Datum: glass z = 0, robot's centre x = y = 0, mm.

- Lower half of a water tank that feeds a mist disc at any attitude. With its lid, which adds about 3 ml, it holds 25 ml or more.
- Lid: PC, x 46 to 64, y ±45, corner radius 3, underside z 43.5. It closes the tank for good. Two tongues, 1.4 in from the edge, reach 1.2 down.
- Base: floor z 22, with an opening x 45.7 to 62.6, y ±10.7. Inside, a 45° bevel rises from the floor at x 59 to the side wall, x 64.3, at z 27.2.
- Cloth discs, radius 74.5, turn about y ±75 below z 18.5.
- Mist disc's rubber holder: grips a Ø14 spout whose axis passes (53, 0, 16.5) and points outward, 40° below level. The spout ends 3 beyond that point.
- Wick: 3.4 cord, doubled, must reach the disc's back.
- 120,000 a year; no leaks.

A tank that never leaks is best welded, and PC welds well with ultrasound. The tub is moulded with 1.3 mm walls, all but the spout. A ridge on its rim, 0.7 mm wide and 0.45 mm high, melts into the lid.

The main room stands on the base's floor and holds most of the roughly 26 ml below the weld. A sump 18 mm wide drops through the base's opening to the spout, between the two discs. The lower outer edge is cut off square to the spout's axis, for the whole length of the tub, which also keeps it 1 mm clear of the base's bevel.

A slot of 7 x 4.2 mm leads from the sump to the spout and takes both strands of the wick side by side. The spout's mouth is coned inside, which leaves a narrow rim for the rubber to seal on. Round the slot the spout is solid, up to 4.3 mm through, over three times the walls. So thick a lump can sink just at that rim, and a gate in the 1.3 mm wall beside it would be cut off long before the lump has set. So the tub must be gated straight into the spout's round side, through a gate at least 2 mm thick that is cut flush under the rubber, and held under pressure until that gate has set. The rims of the first mouldings must be checked for sink. One slide forms the slot, the spout's upper half and its whole end face, so that no parting line crosses the rim; the rest leaves the mould straight.

The model, in CadQuery:

```python
"""Tank tub."""

import cadquery as cq

WALL = 2.0
DRAFT = 0.7
BELLY_Z = 20
FLOOR_Z = BELLY_Z + WALL
TANK_X = (46, 64)
TANK_Y = 45
TANK_SEAM_Z = 43.5
TANK_WALL = 1.3
DIRECTOR = (0.7, 0.45, 30)  # energy director round the tub's rim, which melts into the lid in welding: foot, height and flank angle
NOZZLE_TILT, SUMP_Y, SUMP_Z, SPOUT_D, SPOUT_L = 130, 9, 10, 14, 3
NOZZLE_AT = cq.Location((53, 0, 16.5), (0, NOZZLE_TILT, 0))
WATER_WAY = (7, 4.2)


def drafted(plan, z0, z1, angle=DRAFT):
    """The plan at z0, drawn to z1 and narrowing on the way; a negative angle widens it."""
    x0, x1, y, radius = plan
    outline = cq.Sketch().rect(x1 - x0, 2 * y).vertices().fillet(radius)
    return (
        cq.Workplane("XY", origin=((x0 + x1) / 2, 0, z0))
        .placeSketch(outline)
        .extrude(z1 - z0, taper=angle)
    )


def tub_body(depth=0):
    """The tank's tub with its sump, or the room so far inside it."""
    x0, x1 = TANK_X[0] + depth, TANK_X[1] - depth
    tank = drafted((x0, x1, TANK_Y - depth, 3 - depth), TANK_SEAM_Z, FLOOR_Z + depth, 0.55)
    sump = drafted((x0 + 0.4, x1 - 1, SUMP_Y - depth, 2 - depth), FLOOR_Z + 2, SUMP_Z + 2.4 * depth)
    beyond = cq.Workplane(cq.Plane(NOZZLE_AT)).workplane(offset=-depth).rect(200, 200).extrude(100)
    return tank.union(sump).cut(beyond)


def water_way(length=10):
    """From the sump to the back of the atomiser."""
    back = (NOZZLE_AT * cq.Location((0, 0, SPOUT_L - 0.4))).toTuple()[0]
    start = (back[0] - 6.9, back[1], back[2] + 0.5)
    return cq.Workplane("YZ", origin=start).slot2D(*WATER_WAY).extrude(length)


def rim(inset):
    return TANK_X[0] + inset, TANK_X[1] - inset, TANK_Y - inset, 3 - inset


r, (foot, height, flank) = SPOUT_D / 2, DIRECTOR
director = drafted(rim((TANK_WALL - foot) / 2), TANK_SEAM_Z, TANK_SEAM_Z + height, flank).cut(
    drafted(rim((TANK_WALL + foot) / 2), TANK_SEAM_Z, TANK_SEAM_Z + height, -flank)
)
spout = (
    cq.Workplane("XZ")
    .polyline([
        (0, -0.5),
        (r, -0.5),
        (r, SPOUT_L - 0.4),
        (r - 0.4, SPOUT_L),
        (r - 1.3, SPOUT_L),  # the holder's wet lip bears on its rim
        (0, SPOUT_L - 1.6),
    ])
    .close()
    .revolve(360, (0, 0, 0), (0, 1, 0))
)

result = (
    tub_body()
    .cut(tub_body(TANK_WALL))
    .union(director)
    .union(cq.Workplane(obj=spout.val().moved(NOZZLE_AT)))
    .cut(water_way())
)
```
